In the train that turns a toy dog's tail both ways, this double gear makes two reductions of module 0.5, 10:36 in and 10:40 out, and runs loose on a 2 mm steel pin at about 135 rpm. With zero at the end of the next gear on the same pin, the driving 10-tooth pinion lies from -0.3 to 4 mm at an axis distance of 11.55 mm, and the driven 40-tooth gear from 11.5 to 17.5 mm at 12.55 mm; both are PA6, the pinion cut 0.3 module over standard and the gear 0.3 under. A clutch limits the 40-tooth gear to 0.38 N m, the gearbox narrows to 3.7 mm from the pin between 4.2 and 9.6 mm and ends at 18.3 mm, and the yearly need is 100,000.

The two meshes lie far apart along the pin, so wheel and pinion become one moulding with a neck between them. The neck is about 6.2 mm across, just over the pinion's tips, and passes the 3.7 mm narrows.

Forces set the face widths. The pinion pushes the 40-tooth gear with 0.38 / 0.010 = 38 N, so it is 7 mm long and covers all 6 mm of its mate. The 36-tooth wheel carries a quarter of the torque at 9 mm: 0.095 / 0.009 = 10.6 N, and 3.3 mm is enough.

Ten teeth of standard form would be thin at the root. The pinion is therefore shifted out by 0.3 module and the wheel in by as much, to suit their mates.

Acetal runs against the PA6 neighbours, so neither of its meshes has like on like. The bore is cored from both ends by tapered pins. It is 2.12 mm where they meet, and wider at the mouths.

The model, in CadQuery:

```python
"""Third gear. Its pin runs along z, and the end of the next gear on that pin, the brief's zero, lies at z = 2.8."""

import math
import cadquery as cq

DRAFT = 0.6
MODULE = 0.5
PRESSURE = 20
SHIFT = 0.3
BACKLASH = 0.05
PIN_D = 2
TAIL_TRAIN = [(8, 32), (10, 36), (10, 36), (10, 40)]  # 207:1
CLUSTERS = [(-11.7, -7.5, -4.5, -4.5, 2.8), (-0.8, -0.5, 2.5, 2.5, 6.8), (2.9, 3.1, 6.4, 13.8, 20.8)]
HUB_D = 4.6


def polar(at, reach, angle):
    return (at[0] + reach * math.cos(math.radians(angle)), at[1] + reach * math.sin(math.radians(angle)))


LEAN = math.tan(math.radians(DRAFT))


def post(d, root, tip):
    """A round boss, or the steel of a round well: d across at its tip, and wider toward its root by the draft."""
    height = abs(root - tip)
    way = cq.Vector(0, 0, math.copysign(1, root - tip))
    return cq.Workplane(obj=cq.Solid.makeCone(d / 2, d / 2 + height * LEAN, height, cq.Vector(0, 0, tip), way))


def toothed(teeth, shift, start, end, tooth_on_x=False):
    """An involute gear with a gap, or a tooth, on +x. A shifted pinion has its tips shortened, and its wheel has them lengthened."""
    pitch, pressure = MODULE * teeth / 2, math.radians(PRESSURE)
    base, tip, root = pitch * math.cos(pressure), pitch + MODULE * (1 + shift) - 0.1 * (shift > 0) + 0.05 * (shift < 0), pitch - MODULE * (1.25 - shift)
    involute = lambda r: math.tan(math.acos(base / r)) - math.acos(base / r)
    half = lambda r: math.degrees((MODULE * (math.pi / 2 + 2 * shift * math.tan(pressure)) - BACKLASH) / (2 * pitch) + involute(pitch) - involute(max(r, base)))
    foot = max(root, base)
    outline = cq.Workplane("XY", origin=(0, 0, start))
    for k in range(teeth):
        middle = 360 * (k + 0.5 * (not tooth_on_x)) / teeth
        flank = lambda r, way, at=middle: polar((0, 0), r, at + way * half(r))
        outline = outline.lineTo(*flank(root, -1)) if k else outline.moveTo(*flank(root, -1))
        if root < base:
            outline = outline.lineTo(*flank(foot, -1))
        outline = (
            outline.threePointArc(flank((foot + tip) / 2, -1), flank(tip, -1))
            .lineTo(*flank(tip, 1))
            .threePointArc(flank((foot + tip) / 2, 1), flank(foot, 1))
        )
        if root < base:
            outline = outline.lineTo(*flank(root, 1))
    return outline.close().extrude(end - start)


def running_bore(start, end):
    """Cored from both ends, and narrowest where the two pins meet."""
    return [post(PIN_D + 0.12, mouth, (start + end) / 2) for mouth in (start - 0.5, end + 0.5)]


index = 2
wheel = TAIL_TRAIN[2][1]
pinion = TAIL_TRAIN[3][0]

start, wheel_from, wheel_to, pinion_from, end = CLUSTERS[index]
gear = toothed(wheel, -SHIFT, wheel_from, wheel_to).union(post(HUB_D, wheel_from, start))
if pinion_from > wheel_to:
    gear = gear.union(post(MODULE * (pinion + 2.4), wheel_to, pinion_from))
gear = gear.union(toothed(pinion, SHIFT, pinion_from, end, tooth_on_x=True))
for core in running_bore(start, end):
    gear = gear.cut(core)

result = gear
```
